A small diesel tank has one bent sheet for its top, both ends and its feet. Two equal pieces close the rest, each one side and half of the bottom; the second is the first turned round. Design that piece. Heights are from the deck under the feet.

- The ends are 386 mm apart inside. The top's underside is at 196 mm, and its inside corners have a 3 mm radius.
- The bent sheet is 185 mm wide.
- The bottom must stay clear of the deck.
- With 5 g shocks the fuel presses with about 8 kPa.
- It must stay tight for years of vibration.
- 600 pieces a year.

Mild steel S235 of 2 mm welds tightly to a tank of the same sheet. The side is about 187 mm high between its supports: 0.5 × 0.008 × 187² / 2² = 35 MPa under shock, so it needs no ribs.

One bend, 3 mm inside, makes side and half bottom from a single blank, so the lower edge has no seam. The two pieces meet in one seam along the middle of the bottom, with 0.15 mm between them.

The outer face stands 89.5 mm from the middle, 3 mm inside the top's edge. That step is the ledge for a fillet weld. The piece is 385.8 mm long, which leaves 0.1 mm at each end, and its upper corners are rounded to 3 mm to fill the top's bends. The bottom's underside is 7 mm above the deck.

CAD program (FreeCAD, mm):

```python
"""Fuel tank side."""

import math
import FreeCAD as App
import Part
from FreeCAD import Vector

WELD_GAP = 0.15
TANK_L = 390
TANK_W = 185
TANK_T = 2
TANK_R = 3
FUEL_H = 198


def bent_section(x, half, bottom, top):
    """The section of a bent sheet, from the places of its middle line."""
    y, z = -half + TANK_R + TANK_T / 2, bottom + TANK_R + TANK_T / 2  # centre of the bend
    inner, outer = TANK_R, TANK_R + TANK_T
    slant = math.sqrt(0.5)

    def arc(radius):
        return Part.Arc(
            Vector(x, y - radius, z),
            Vector(x, y - radius * slant, z - radius * slant),
            Vector(x, y, z - radius),
        ).toShape()

    def line(start, end):
        return Part.LineSegment(Vector(x, *start), Vector(x, *end)).toShape()

    weld = -WELD_GAP / 2
    return Part.Face(Part.Wire([
        line((y - outer, top), (y - outer, z)),
        arc(outer),
        line((y, z - outer), (weld, z - outer)),
        line((weld, z - outer), (weld, z - inner)),
        line((weld, z - inner), (y, z - inner)),
        arc(inner),
        line((y - inner, z), (y - inner, top)),
        line((y - inner, top), (y - outer, top)),
    ]))


TANK_SIDE_Y = TANK_W / 2 - 3


def make_tank_side(height):
    """One side and half of the bottom."""
    half, bottom, end, top = TANK_SIDE_Y - TANK_T / 2, 8, TANK_L / 2 - TANK_T - 0.1, height - TANK_T - 0.1
    side = bent_section(-end, half, bottom, top).extrude(Vector(2 * end, 0, 0))
    corners = [
        e for e in side.Edges
        if abs(e.CenterOfMass.z - top) < 0.001 and abs(abs(e.CenterOfMass.x) - end) < 0.001
    ]
    return side.makeFillet(TANK_R, corners)


result = make_tank_side(FUEL_H)
Part.show(result)
```
